This is the body of a 63 A, 500 V busbar module for two motor starters. Heights are from its bottom edge, depths from its front face, widths from its middle. We need 40,000 a year.

- Hangs on a TH 35 rail, 34.7 to 35.3 wide, lower edge at height 30.7. A wire spring above the rail lets the base be pressed down and swung off.
- In front, two starters at ±22.5 clip to a rail profile 7.5 proud: 35 over the lips, 27 between, from height 34.7. Their feet are 8 wide at 25.5 centres. They pull down with 60 N in a jolt.
- Holds three live bars, 2 thick and 10 deep, at heights 80, 92 and 104, back edges at depth 25. Both ends are cranked 2 forward.
- Backs six upright conductors, 1.5 thick, at depth 2 to 9, against plugging. They stand at ±22.5 and 7.6 either side of each.
- A cable tower slides in from the front on the right, on two hooked keys.
- Contactor pegs, 27 apart, enter below each starter.
- Four M4 panel screws.
- A front cover closes the trough and hoods the upright conductors. One 2.9 tapping screw holds it from the front, in the middle at height 110, and two from behind, at ±22.5 and height 73.2. An end cover clips over the trough's left end.

Live bars, thin ribs and this volume point to a flame-retardant glass-filled nylon, injection moulded. The mould parts at the front face, with slides for the hooks and both ends.

The bars sit in a trough open to the front. Ribs at ±7.5 and ±33 have 2.2 slots for them. Barriers between phases reach depth 11, 4 in front of the bars' edges and 2 at their cranked ends, which lengthens the path over them. Forked stops with 2.2 slots stand 0.1 behind the upright conductors.

All rail lips are fixed, so no latch is needed. The upper ones reach 1.8 behind a 35 rail and 1.5 behind the narrowest, the lower ones 1.4. The recess is 36.8 high, which gives a 35.3 rail 1.5 of travel to clear the lower lips. Windows in front of the middle and lower lips let the mould form them from the front.

The starter hooks are pockets 9 wide inside, enough for the 8 mm feet. The back is hollow and ribbed to save mass.

The part in build123d (millimetres):

```python
"""Base."""

from functools import cache
from build123d import *

DRAFT, WALL, RIB, PLAY, WELD_PLAY, PAST = 0.5, 1.5, 1.2, 0.1, 0.3, 3
CUT = Mode.SUBTRACT
HALF, HEIGHT, DEPTH, PLATE, SKIN, TOP_Y, SLOT = 45, 113.5, 28.5, 2, 26.5, 25.9, 22.5
SLOTS = [(-SLOT, 0), (SLOT, 0)]
TROUGH_Z, TROUGH_FLOOR, BARRIER_Y, SEAT_X = (72, 112), 25, 11, (7.5, 33)
SILL_X, SILL_Z, RIM_X, WEB_Z = 34.9, 73, 43.8, 70.3
BACK_RIB_X, BACK_RIB_Z, FOOT_RIB_X, FOOT_RIB_Z = (10, 32), (78, 91.5), 32, (6, 14, 21)
RIB_X, RIB_Y, RIB_Z, ROOT = [(0, 0.75), (14.5, 16), (29.5, 31)], 15, (36.6, 43.5), 1.6
PANEL_X, PANEL_Z, PANEL_HOLE, PANEL_TUBE, POCKET_Y = 38, (12, 57.5), 4.8, 7.5, 9.5  # for M4 screws, the upper two over spacers of 4
NOTCH_X, NOTCH_Y, CATCH_X, CATCH_ROOM = 13.5, 20, 4.7, 8
KEY_X, KEY_Y, KEY_Z, UPPER_KEY_X, UPPER_KEY_Z = (41.2, 43.4), 19.5, (24.3, 26.5, 29), 41.6, (68, 70.7, 71.8)
TOP_SCREW, BACK_SCREW, PILOT, CLEAR = (8, 110), (22, 73.2), 2.5, 3.4  # y under the head, z
RAIL_Y, RAIL_Z, RAIL_W, RAIL_SLOT, RAIL_TRAVEL = 24.5, 30.7, 35, 1.6, 1.8
LIP, LIP_LEAD, BARB, BARB_X, BARB_Y, BARB_Z = 1.8, 0.8, 1.4, 36.8, 27.8, 27.6  # upper lips; lower, ramped lips
LIP_Y, LIP_Z, RAIL_TOP = RAIL_Y + RAIL_SLOT, RAIL_Z + RAIL_W - LIP, RAIL_Z + RAIL_W
WIRE = 2
BOW_GAP = 34.6
WIRE_Y, WIRE_Z = LIP_Y - PLAY - WIRE / 2, RAIL_Z + BOW_GAP + WIRE / 2
HOOK_X, HOOK_Z, LEDGE_Z, PROUD, FLANGE = [(4, 16), (29.5, 41.5)], (62.5, 69.7), (34.7, 42), 7.5, 4
LUG_X, LUG_Z, LUG_D, LUG_H, BOSS_Z = (5, 40), 46.2, 5.5, 4.5, 52.5
HOOD_W, HOOD_Z, HOOD_Y, HOOD_BACK, HOOD_R = 24, (116, 128), (-24.5, 14.2), 16, 0.8
POLE = 7.6
FIN_Z = 126.5
CHANNELS = [(-POLE, 126.6), (0, 124.3), (POLE, 126.6)]  # x, ceiling
TOP_KEY_X = (39.7, 42.7)
TOP_KEY_Z = (106, 108.7, 110.5)
PAWL_Y = (4.6, 21)
PAWL_Z = (44.4, 51.4)
PAWL_RAMP = 4.5
BEAD_Y = 12
BAR_Z = (104, 92, 80)
BAR_T = 2
BAR_W = 10
BAR_Y = TROUGH_FLOOR - BAR_W
BRANCH_W = 7
BRANCH_Y = 2
BRANCH_ROOM = 2.2


def at_x(x):
    return Plane.YZ.offset(x)


def at_y(y):
    return Plane.XZ.offset(-y)


def rect(u0, u1, v0, v1, mode=Mode.ADD):
    with Locations(((u0 + u1) / 2, (v0 + v1) / 2)):
        Rectangle(abs(u1 - u0), abs(v1 - v0), mode=mode)


def span(middle, width):
    return middle - width / 2, middle + width / 2


def disc(u, v, d, mode=Mode.ADD):
    with Locations((u, v)):
        Circle(d / 2, mode=mode)


def poly(*corners, mode=Mode.ADD):
    Polygon(*corners, align=None, mode=mode)


def both_sides():
    mirror(about=Plane.YZ)


def pull(part, to, mode=Mode.ADD, angle=DRAFT):
    """Extrudes the last sketch as far as a coordinate, narrowing by the draft."""
    plane = Plane(part.pending_faces[0])
    axis = Vector(*map(abs, plane.z_dir))
    way = axis * (to - plane.origin.dot(axis))
    solids = extrude(amount=way.length, dir=way.normalized(), mode=Mode.PRIVATE).solids()
    if angle:
        solids = [s.draft(s.faces() - s.faces().filter_by(plane), Plane(plane.origin, z_dir=way), angle) for s in solids]
    add(solids, mode=mode)


def lip_lead_in():
    """The chamfer that lets an upper lip over the rail's edge."""
    poly((RAIL_Y, LIP_Z - 0.05), (LIP_Y + LIP_LEAD, LIP_Z - 0.05), (LIP_Y, LIP_Z + LIP_LEAD), (RAIL_Y, LIP_Z + LIP_LEAD))


@cache
def base_front_pockets():
    """All that is sunk into the base from the front."""
    with BuildPart() as p:
        with BuildSketch(at_y(0)):  # bar trough, open at both ends between two rims
            rect(0, SILL_X, *TROUGH_Z)
            rect(0, RIM_X, SILL_Z, TROUGH_Z[1])
            rect(0, HALF + PAST, SILL_Z + WALL, TROUGH_Z[1] - WALL)
            disc(SLOT, BACK_SCREW[1], 9, CUT)
            both_sides()
            rect(SILL_X, HALF + PAST, TOP_KEY_Z[2], HEIGHT, CUT)  # lip for the tower's upper key
            rect(TOP_KEY_X[1], HALF + PAST, TOP_KEY_Z[1], HEIGHT, CUT)
        pull(p, TROUGH_FLOOR)
        with BuildSketch(at_y(TROUGH_FLOOR)):  # barriers between the phases
            for above, below in zip(BAR_Z, BAR_Z[1:]):
                rect(-2 * HALF, 2 * HALF, *span((above + below) / 2, ROOT))
        pull(p, BARRIER_Y, CUT)
        with BuildSketch(at_y(TROUGH_FLOOR)):  # slotted seats of the bars
            for x in SEAT_X:
                rect(*span(x, WALL), WEB_Z, HEIGHT)
            for z in BAR_Z:
                rect(0, HALF, *span(z, BAR_T + 2 * PLAY), CUT)
            both_sides()
        pull(p, BAR_Y + 2, CUT)
        with BuildSketch(at_y(TROUGH_FLOOR)):  # boss of the top screw
            disc(0, TOP_SCREW[1], 6)
            rect(-1.5, 1.5, TOP_SCREW[1], HEIGHT)
        pull(p, TOP_SCREW[0] + WALL, CUT)
        with BuildSketch(at_y(0)):  # seats of the covers
            rect(-SILL_X, SILL_X, HOOK_Z[1], HEIGHT)
            rect(-HALF - PAST, HALF + PAST, SILL_Z, HEIGHT + PAST)
        pull(p, WALL)
        with BuildSketch(at_y(0)):
            rect(-SLOT, SLOT, TOP_SCREW[1], HEIGHT + PAST)
        pull(p, TOP_SCREW[0] + WALL)
        with BuildSketch(at_y(0)), Locations(*SLOTS):
            rect(*span(0, HOOD_W + 0.6), TOP_SCREW[1], HOOD_Z[1] + PAST)
        pull(p, HOOD_Y[1])
        with BuildSketch(at_y(TOP_SCREW[0])):
            disc(0, TOP_SCREW[1], PILOT)
        pull(p, TROUGH_FLOOR - 2)
        with BuildSketch(at_y(0)), Locations(*SLOTS):  # wells for the cover's bosses
            disc(0, BACK_SCREW[1], 6.4)
        pull(p, BACK_SCREW[0] - PLATE)
        with BuildSketch(at_y(0)):  # windows in front of the middle and the lower rail lips
            rect(0, HOOK_X[0][0], LIP_Z - 0.3, WEB_Z + 0.5)
            rect(BARB_X - 0.3, RIM_X, RAIL_Z - 0.25, RAIL_Z + 2.8)
            both_sides()
        pull(p, LIP_Y)
        with BuildSketch(at_x(-3.7)):
            lip_lead_in()
        pull(p, 3.7, angle=0)
        for x, z, depth in (((UPPER_KEY_X, RIM_X), UPPER_KEY_Z, RAIL_Y - WALL), (KEY_X, KEY_Z[::-1], KEY_Y)):  # key grooves
            with BuildSketch(at_y(0)):
                rect(*x, *z[::2])
                rect(x[0], HALF + PAST, *z[:2])
                both_sides()
            pull(p, depth)
        with BuildSketch(at_y(0)):  # notches for contactor bases
            for side in (-1, 1):
                with Locations((SLOT + side * NOTCH_X, 0)):
                    rect(-2, 2, 2, 5)
                    rect(-2 * side, 1.2 * side, -PAST, 2)
            both_sides()
        pull(p, NOTCH_Y)
        with BuildSketch(at_y(0)):  # pockets for the heads of panel screws
            disc(PANEL_X, PANEL_Z[1], 9)
            with Locations((HALF, PANEL_Z[0])):
                SlotCenterToCenter(2 * (HALF - PANEL_X), 10)
            both_sides()
            with Locations(*SLOTS):  # rooms of the catches
                rect(*span(CATCH_X, CATCH_ROOM), -PAST, CATCH_ROOM)
        pull(p, POCKET_Y)
    return p.part


@cache
def base_rear_pockets():
    """The hollows of the ledges and contact stops, sunk from the back."""
    with BuildPart() as p:
        with BuildSketch(at_y(PLATE)):
            rect(RIB_X[0][1], RIB_X[1][0], LEDGE_Z[0] - PLAY, LEDGE_Z[0] + FLANGE)
            rect(RIB_X[2][1], HALF - 1.8, LEDGE_Z[0] - PLAY, LEDGE_Z[0] + FLANGE)
            both_sides()
        pull(p, 1 - PROUD)
        with BuildSketch(at_y(PLATE)):
            for x in LUG_X:
                rect(*span(x, LUG_D - 2 * RIB), LEDGE_Z[0] + 1, LEDGE_Z[1] + RIB)
            both_sides()
        pull(p, WALL - LUG_H)
        with BuildSketch(at_y(HOOD_BACK)), Locations(*SLOTS):
            for x, top in CHANNELS:
                rect(*span(x, 2.4), HOOD_Z[0] + 1.7, top - WALL)
        pull(p, BRANCH_Y + BRANCH_W + WALL)
    return p.part


@cache
def base_top_pockets():
    """The hollows of the hooks, which take a breaker's foot."""
    with BuildPart() as p:
        with BuildSketch(Plane.XY.offset(HOOK_Z[1] + 1)):
            for x0, x1 in HOOK_X:
                rect(x0 + WALL, x1 - WALL, 1 - PROUD, -PLAY)
            both_sides()
        pull(p, HOOK_Z[1] - FLANGE)
    return p.part


@cache
def base_side_pockets():
    """The slots for the rail's flanges, the groove for the end cover's bead and the window for the tower's pawl."""
    with BuildPart() as p:
        with BuildSketch(at_x(HALF + 1)):
            rect(RAIL_Y - 0.05, LIP_Y + 0.05, LIP_Z - 1.5, RAIL_TOP + RAIL_TRAVEL + 0.05)
            lip_lead_in()
        pull(p, 39.5)
        with BuildSketch(at_x(HALF + 1)):
            rect(RAIL_Y - 0.3, LIP_Y + 0.05, RAIL_Z - 0.1, RAIL_Z + 2)
        pull(p, RIM_X - 1)
        mirror(about=Plane.YZ)
        with BuildSketch(at_x(-HALF - 1)):
            rect(BEAD_Y - 1.3, BEAD_Y + 2, SILL_Z - 0.6, SILL_Z + 3)
        pull(p, 0.5 - SILL_X)
        with BuildSketch(at_x(HALF + 1)):
            rect(PAWL_Y[0] - 0.05, PAWL_Y[0] + PAWL_RAMP, PAWL_Z[0] - WELD_PLAY, PAWL_Z[1] + WELD_PLAY)
        pull(p, RIM_X - 1)
    return p.part


with BuildPart() as rail:  # hooks and ledges
    with BuildSketch(at_y(0)):
        for x in HOOK_X:
            rect(*x, *HOOK_Z)
        rect(0, HOOK_X[0][1], *LEDGE_Z)
        rect(HOOK_X[1][0], HALF, *LEDGE_Z)
        both_sides()
    pull(rail, -PROUD)
    fronts = rail.edges().filter_by(Axis.X).group_by(Axis.Y)[0].group_by(Axis.Z)
    chamfer(fronts[1] + fronts[2], 1.3)
with BuildPart() as p:
    with BuildSketch(at_y(0)):
        rect(-HALF, HALF, 0, HEIGHT)
    pull(p, DEPTH)
    with BuildSketch(at_y(PLATE)):  # hollow back
        rect(1.8 - HALF, HALF - 1.8, 1.8, WEB_Z)
    pull(p, DEPTH, CUT, -DRAFT)
    with BuildSketch(at_y(DEPTH)):  # fields between the ribs behind the trough
        rect(RIB / 2, HALF - WALL, TROUGH_Z[0], HEIGHT + PAST)
        for x in BACK_RIB_X:
            rect(*span(x, RIB), BACK_RIB_Z[0], HEIGHT + PAST, CUT)
        for z in BACK_RIB_Z:
            rect(0, HALF, *span(z, RIB), CUT)
        for x0, x1, z in ((0, 3.7, WEB_Z), (*span(SLOT, 9), WEB_Z), (33.5, 34.7, WEB_Z), (34, HALF, 75), (40, HALF, WEB_Z)):
            rect(x0, x1, z, BACK_RIB_Z[0], CUT)
        both_sides()
    pull(p, SKIN, CUT)
    with BuildSketch(at_y(PLATE)):  # ribs of the foot
        for x, z in zip((HALF - 1, FOOT_RIB_X + ROOT / 2) * 2, (*FOOT_RIB_Z, RAIL_Z - 0.6)):
            rect(0, x, *span(z, ROOT))
        rect(0, ROOT / 2, FOOT_RIB_Z[1], RAIL_Z)
        rect(*span(FOOT_RIB_X, ROOT), 1, RAIL_Z)
        disc(PANEL_X, PANEL_Z[0], PANEL_TUBE)
        rect(FOOT_RIB_X, HALF - 1, *span(PANEL_Z[0], 3))
        rect(*span(PANEL_X, 3), FOOT_RIB_Z[0], PANEL_Z[0])
        both_sides()
        with Locations(*SLOTS):
            rect(*span(CATCH_X, CATCH_ROOM + 2 * ROOT), 1, CATCH_ROOM + ROOT)
    pull(p, DEPTH)
    with BuildSketch(at_y(PLATE)):  # walls round the notches and under the back screws
        for side in (-1, 1):
            rect(*span(SLOT + side * NOTCH_X, 7), 1, FOOT_RIB_Z[0])
        rect(*span(SLOT, 9), WEB_Z - WALL, WEB_Z + 1)
        both_sides()
    pull(p, BACK_SCREW[0])
    with BuildSketch(at_y(PLATE)):  # walls round the screw pockets
        rect(FOOT_RIB_X, HALF - 1, FOOT_RIB_Z[0], PANEL_Z[0] + 3)
        rect(PANEL_X, HALF - 1, FOOT_RIB_Z[0], PANEL_Z[0] + 6.5)
        disc(PANEL_X, PANEL_Z[0], 13)
        disc(PANEL_X, PANEL_Z[1], 11.4)
        rect(PANEL_X, HALF - 1, *span(PANEL_Z[1], 8))
        both_sides()
    pull(p, POCKET_Y + WALL)
    with BuildSketch(at_y(PLATE)):  # walls round the lower key grooves
        rect(KEY_X[0] - WALL, HALF - 1, FOOT_RIB_Z[2], RAIL_Z - 1)
        both_sides()
    pull(p, KEY_Y + WALL)
    with BuildSketch(at_y(PLATE)):  # low ribs across the rail channel
        rect(*RIB_X[0], RAIL_Z - 1, HOOK_Z[0] + 1)
        rect(*RIB_X[2], RAIL_Z - 1, WEB_Z + 1)
        both_sides()
    pull(p, RIB_Y)
    with BuildSketch(at_y(PLATE)):  # ribs in front of the rail spring
        for x in ((0, HOOK_X[0][0] + WALL), *RIB_X[1:]):
            rect(*x, HOOK_Z[0], WEB_Z + 1)
        both_sides()
    pull(p, WIRE_Y - WIRE / 2 - PLAY)
    with BuildSketch(at_y(PLATE)):  # floor of the rail channel
        for x in RIB_X:
            rect(*x, RAIL_Z - 1, RIB_Z[0] if x[0] else RIB_Z[1])
        rect(*RIB_X[1], HOOK_Z[0], WIRE_Z - 0.68)  # the spring snaps on to this shelf
        rect(*RIB_X[2], HOOK_Z[0], RAIL_TOP)
        disc(PANEL_X, PANEL_Z[1], PANEL_TUBE)
        rect(PANEL_X, HALF - 1, *span(PANEL_Z[1], 3))
        both_sides()
    pull(p, RAIL_Y)
    with BuildSketch(at_x(-2)):
        poly((RIB_Y, RIB_Z[1]), (RAIL_Y, RIB_Z[0]), (RAIL_Y, RIB_Z[1]))
    pull(p, 2, CUT, 0)
    with BuildSketch(at_y(PLATE)):  # outer upper lips
        rect(HOOK_X[1][1] - WALL, HALF - 1, LIP_Z - 0.5, WEB_Z + 1)
        both_sides()
    pull(p, DEPTH)
    with BuildSketch(at_x(-HALF)):  # rail channel with its lead-in, slope of the upper ribs
        poly((RAIL_Y, RAIL_Z), (26.5, RAIL_Z - 0.05), (DEPTH, RAIL_Z - 3.5), (DEPTH, LIP_Z + 0.05), (RAIL_Y, LIP_Z))
        poly((DEPTH, 93), (DEPTH, HEIGHT), (TOP_Y, HEIGHT), (SKIN, 107))
    pull(p, HALF, CUT, 0)
    with BuildSketch(at_y(PLATE)):  # lower lips
        rect(BARB_X, HALF - PLAY, BARB_Z, RAIL_Z + BARB + 0.2)
        both_sides()
    pull(p, BARB_Y)
    with BuildSketch(at_x(-HALF)), Locations((BARB_Y, RAIL_Z + BARB)):  # a ramp over each lip's whole nose
        poly((-BARB, 0), (0, -BARB), (0, 0))
    pull(p, HALF, CUT, 0)
    with BuildSketch(at_y(DEPTH)), Locations(*SLOTS):  # arches over the back screws
        with Locations((0, BACK_SCREW[1] - 2.5)):
            SlotCenterToCenter(5, 6.4, rotation=90)
    pull(p, BACK_SCREW[0], CUT)
    with BuildSketch(at_y(DEPTH)), Locations(*SLOTS):
        rect(*span(CATCH_X, CATCH_ROOM + 0.4), -PAST, CATCH_ROOM + 0.2)
    pull(p, POCKET_Y + WALL, CUT)
    with BuildSketch(at_y(LIP_Y)):  # middle upper lip
        rect(-3.7, 3.7, LIP_Z, WEB_Z + 1)
    pull(p, DEPTH)
    add(base_front_pockets(), mode=CUT)
    with BuildSketch(at_y(HOOD_Y[1])) as s, Locations(*SLOTS):  # back plates of the hoods
        rect(*span(0, HOOD_W), HEIGHT - 1, HOOD_Z[1])
        fillet(s.vertices().group_by(Axis.Y)[-1], HOOD_R)
    pull(p, HOOD_BACK)
    with BuildSketch(at_y(HOOD_BACK)), Locations(*SLOTS):  # gussets
        for side in (-1, 1):
            rect(side * 9.2, side * 10.7, HEIGHT - 1, FIN_Z)
    pull(p, TOP_Y)
    with BuildSketch(at_x(-HALF)):
        poly((HOOD_BACK, FIN_Z - 0.5), (TOP_Y, HEIGHT), (TOP_Y, HOOD_Z[1]), (HOOD_BACK, HOOD_Z[1]))
    pull(p, HALF, CUT, 0)
    with BuildSketch(at_y(HOOD_Y[1])), Locations(*SLOTS):  # forked stops centre the branches and take the plugging force
        for x, top in CHANNELS:
            rect(*span(x, 4.8), HOOD_Z[0] + 0.5, top - 0.3)
    pull(p, BRANCH_Y + BRANCH_W - RIB)
    with BuildSketch(at_y(BRANCH_Y)), Locations(*SLOTS), GridLocations(POLE, 0, 3, 1):
        rect(*span(0, BRANCH_ROOM), HEIGHT + 1, HOOD_Z[1])
    pull(p, BRANCH_Y + BRANCH_W + PLAY, CUT)
    with BuildSketch(at_y(POCKET_Y)), Locations(*SLOTS):  # catches for contactor bases
        rect(*span(CATCH_X, 4.8), 3, 6.6)
    pull(p, 1)
    chamfer(p.edges(Select.LAST).filter_by(Axis.X).group_by(Axis.Y)[0].group_by(Axis.Z)[0], 1.4)
    with BuildSketch(at_y(POCKET_Y + WALL)), Locations(*SLOTS):
        rect(*span(CATCH_X, 4.4), 1.2, 3)
    pull(p, DEPTH)
    add(rail.part)
    with BuildSketch(at_y(0)):  # eyed lugs
        for x in LUG_X:
            rect(*span(x, LUG_D), LEDGE_Z[1] - 1, LUG_Z)
            disc(x, LUG_Z, LUG_D)
            disc(x, LUG_Z, 3.2, CUT)
        both_sides()
    pull(p, -LUG_H)
    with BuildSketch(at_y(0)), Locations(*SLOTS):  # round bosses
        disc(0, BOSS_Z, 8.2)
        disc(0, BOSS_Z, PILOT, CUT)
    pull(p, -PROUD)
    with BuildSketch(at_y(-PROUD)), Locations(*SLOTS):
        disc(0, BOSS_Z, 3.4)
    pull(p, 0.8 - PROUD, CUT)
    with BuildSketch(at_y(DEPTH)):  # screw holes
        for z in PANEL_Z:
            disc(PANEL_X, z, PANEL_HOLE)
        disc(SLOT, BACK_SCREW[1], CLEAR)
        both_sides()
    pull(p, POCKET_Y, CUT)
    add([base_rear_pockets(), base_top_pockets(), base_side_pockets()], mode=CUT)

result = p.part
```
